The hand of a robot swings in a fork. On one side a ball bearing carries its hollow journal; this part holds that bearing in the fork. Distances run along the bend axis from the hand's middle.
- Fork: 72 mm bore, outer seat at 48, faced to 98 mm across, with four M4 threads on an 83 mm circle.
- Bearing: 40 × 52 × 7 mm, pressed on the journal between 49 and 56. Its outer ring must be held, yet find its own place along the axis.
- The journal's flange, 70 mm across, turns with the hand and ends at 41. The heads of its four M4 screws, on a 61 mm circle, reach 45.
- A cable clamp, 40 mm long, turns with the journal from 56 outward.
- Moving leads coil beyond 70.
- Radial load about 250 N at rest.
- 400 a year, under a cover.

What matters here is that the bearing runs true to the fork's bore. I turn the cap from 6061-T6 bar, with bearing seat and pilot in one chucking.

The pilot is 72 mm less 0.03 and enters the fork by 2 mm, to 46. That leaves only 1 mm to the screw heads that turn with the journal's flange, so the pilot must not be made longer. A 94 mm flange, 4 mm thick, takes the four screws. Outside it a 62 mm hub leaves 5 mm of wall round the bearing, plenty for 250 N.

The seat is bored 0.03 mm over the bearing, which leaves a film for a bonding compound, and it runs 1 mm deeper than the bearing's end. The outer ring can therefore settle where the journal puts it, with no side load from stacked tolerances. A 48 mm hole in the end leaves a small lip in front of the outer ring and 4 mm round the turning cable clamp.

The model, in CadQuery:

```python
"""Bearing cap."""

import cadquery as cq

LEAD_IN = 0.6  # chamfer of bores and spigots
SLIP = 0.03  # play of a pilot, off the shaft
BOND, FLOAT = 0.03, 1  # an outer ring's play for retaining compound, and its room along the axis
CLEAR = {3: 3.4, 4: 4.5, 5: 5.5, 6: 6.6, 8: 9, 10: 11}

FORK_WEB = 48
TRUNNION_BORE = 72
BEARING_CAP_SPOTS = (83, 4, 45)  # pitch circle, count, start angle
BEND_BEARING, BEND_BEARING_Z = (40, 52, 7), 49
BEARING_CAP_FOOT, BEARING_CAP_FLANGE, BEARING_CAP_HUB, BEARING_CAP_HOLE = 46, (94, 52), (62, 59), 48
BEND_BEARING_END = BEND_BEARING_Z + BEND_BEARING[2]

spigot_r = (TRUNNION_BORE - SLIP) / 2
flange_r, flange_top = BEARING_CAP_FLANGE[0] / 2, BEARING_CAP_FLANGE[1]
hub_r, hub_top = BEARING_CAP_HUB[0] / 2, BEARING_CAP_HUB[1]
seat_r, seat_end = (BEND_BEARING[1] + BOND) / 2, BEND_BEARING_END + FLOAT
hole_r = BEARING_CAP_HOLE / 2
pcd, count, start = BEARING_CAP_SPOTS

# half section (radius, height)
cap = (
    cq.Workplane("XZ")
    .polyline([
        (seat_r + LEAD_IN, BEARING_CAP_FOOT),
        (spigot_r - LEAD_IN, BEARING_CAP_FOOT),
        (spigot_r, BEARING_CAP_FOOT + LEAD_IN),
        (spigot_r, FORK_WEB),
        (flange_r, FORK_WEB),
        (flange_r, flange_top),
        (hub_r, flange_top),
        (hub_r, hub_top - 1),
        (hub_r - 1, hub_top),
        (hole_r, hub_top),
        (hole_r, seat_end + LEAD_IN),
        (hole_r + LEAD_IN, seat_end),
        (seat_r, seat_end),
        (seat_r, BEARING_CAP_FOOT + LEAD_IN),
    ])
    .close()
    .revolve(360, (0, 0), (0, 1))
)

# clearance holes through the flange
holes = (
    cq.Workplane("XY", origin=(0, 0, FORK_WEB))
    .polarArray(pcd / 2, start, 360, count)
    .circle(CLEAR[4] / 2)
    .extrude(5)
)

result = cap.cut(holes)
```
